This upright support on the rear of a fuel cell pack carries a monitor board and the right-hand edges of 14 tap boards, which a fitter plugs in and pulls out by hand. With x from the stack's middle and y from a plane 0.1 mm outside the cells' frames, all boards are 1.6 mm thick with their undersides at y 8; the tap boards end at x -14, the monitor's 2.9 mm tapping screws sit at x 0.5 and 54.5, and its solder pins stand out 1 mm underneath. Insulators 339.9 mm apart hold the support by pegs 9 mm long and 2.7 mm thick at y 3, one below (14.7 wide, x 20.5) and two above (5.7 wide, x -6; 21.2 wide, x 40.25); that gap may shrink 1.5 mm as the cells settle or grow 1.5 mm as they swell, board heights vary from stack to stack, the cells reach 430 V and 90 °C, and we build 500 a year.

Since the boards' heights vary, every feature that holds them runs the full length. That makes the part an extruded profile, sawn to length, in flame-retardant polycarbonate, which also insulates.

The monitor's screws cut into two slots 2.3 mm wide and 7 mm deep, at whatever height the board needs. A 2.9 mm thread bites 0.3 mm into each side.

The tap boards rest on a 1.8 mm ledge, under a detent that overlaps them by 0.6 mm. Its 1 mm wall bends over 8.75 mm: 1.5 x 1 x 0.6 / 8.75² = 1.2% strain. The detent slopes on both sides, so a pull frees the board's right-hand edge.

Closed chambers with 1.5 mm walls take the pegs. They end at y 6, which leaves 1 mm under the solder pins.

The rail is glued below and slides on its upper pegs. It is 3.5 mm shorter than the gap: 1.5 for settling, 1.5 for heat (0.336 m x 0.07 mm/m K x 65 K) and 0.5 spare. When the cells swell, the upper pegs still reach 9 - 3.5 - 1.5 = 4 mm into it.

The part in CadQuery (millimetres):

```python
"""Board rail."""

import cadquery as cq

CELLS, PITCH = 335, 1.0
END_SHEET_T = 0.91
SHIM_T = 3.04
PACK_H = CELLS * PITCH + 2 * END_SHEET_T
CLEAR_H = PACK_H + SHIM_T  # between the insulators, the same in every stack
SETTLE, GROWTH, CUT_PLAY = 1.5, 1.5, 0.5  # how much the pack shortens with age, polycarbonate grows when hot, and the margin that cut pieces leave
RAIL_H = 8
RAIL_WALL = 1.5
RAIL_SLOT_W = 2.3
RAIL_CHAMBER_H = 3
RAIL_L = CLEAR_H - SETTLE - GROWTH - CUT_PLAY
RAIL_SLOTS = (0.5, 54.5)
RAIL_LIP = 2
RAIL_SLOT_FLOOR = 1
BOARD_RAIL_CHAMBERS = ((-9, -3), (4, 11.5), (13, 28), (29.5, 51))
BOARD_T = 1.6
TAP_RIGHT = -14
TAP_PLAY = 0.15
LEDGE = 1.8
BARB_ARM = 1.2
BARB_H = 2
DETENT, DETENT_ARM, CATCH_Y = 0.6, 1, RAIL_H + BOARD_T + 0.05


def block(left, right, low, high):
    return [(left, low), (right, low), (right, high), (left, high)]


def bar(points):
    return cq.Workplane("XY").polyline(points).close().extrude(RAIL_L)


def rail_chambers(spans, grow=0.0):
    """The rail's closed chambers or, with grow, their outsides. The insulators' pegs enter three of the four."""
    chambers = cq.Workplane("XY")
    for left, right in spans:
        chambers = chambers.union(
            cq.Workplane("XY")
            .center((left + right) / 2, RAIL_WALL + RAIL_CHAMBER_H / 2)
            .rect(right - left + 2 * grow, RAIL_CHAMBER_H + 2 * grow)
            .extrude(RAIL_L)
            .edges("|Z")
            .fillet(1.2)
        )
    return chambers


def board_rail():
    """The monitor board's screws cut into the slots at any height; the tap boards slide on the ledge, under a detent on a springy wall."""
    wall_x = TAP_RIGHT + TAP_PLAY
    back_x, top_y = wall_x + DETENT_ARM, CATCH_Y + DETENT + BARB_H
    rail = (
        bar(block(wall_x, RAIL_SLOTS[-1], 0, RAIL_WALL))
        .union(bar([(wall_x, 0), (back_x, 0), (back_x, CATCH_Y), (back_x + DETENT, top_y), (wall_x + DETENT, top_y),
                    (TAP_RIGHT - DETENT, CATCH_Y + DETENT), (wall_x, CATCH_Y - TAP_PLAY)]))
        .union(bar(block(TAP_RIGHT - LEDGE, wall_x, RAIL_H - BARB_ARM, RAIL_H)))
        .union(rail_chambers(BOARD_RAIL_CHAMBERS, RAIL_WALL))
    )
    for x in RAIL_SLOTS:
        rail = rail.union(bar(block(x - RAIL_SLOT_W / 2 - RAIL_LIP, x + RAIL_SLOT_W / 2 + RAIL_LIP, 0, RAIL_H)))
        rail = rail.cut(bar(block(x - RAIL_SLOT_W / 2, x + RAIL_SLOT_W / 2, RAIL_SLOT_FLOOR, RAIL_H)))
    return rail.cut(rail_chambers(BOARD_RAIL_CHAMBERS))


result = board_rail()
```
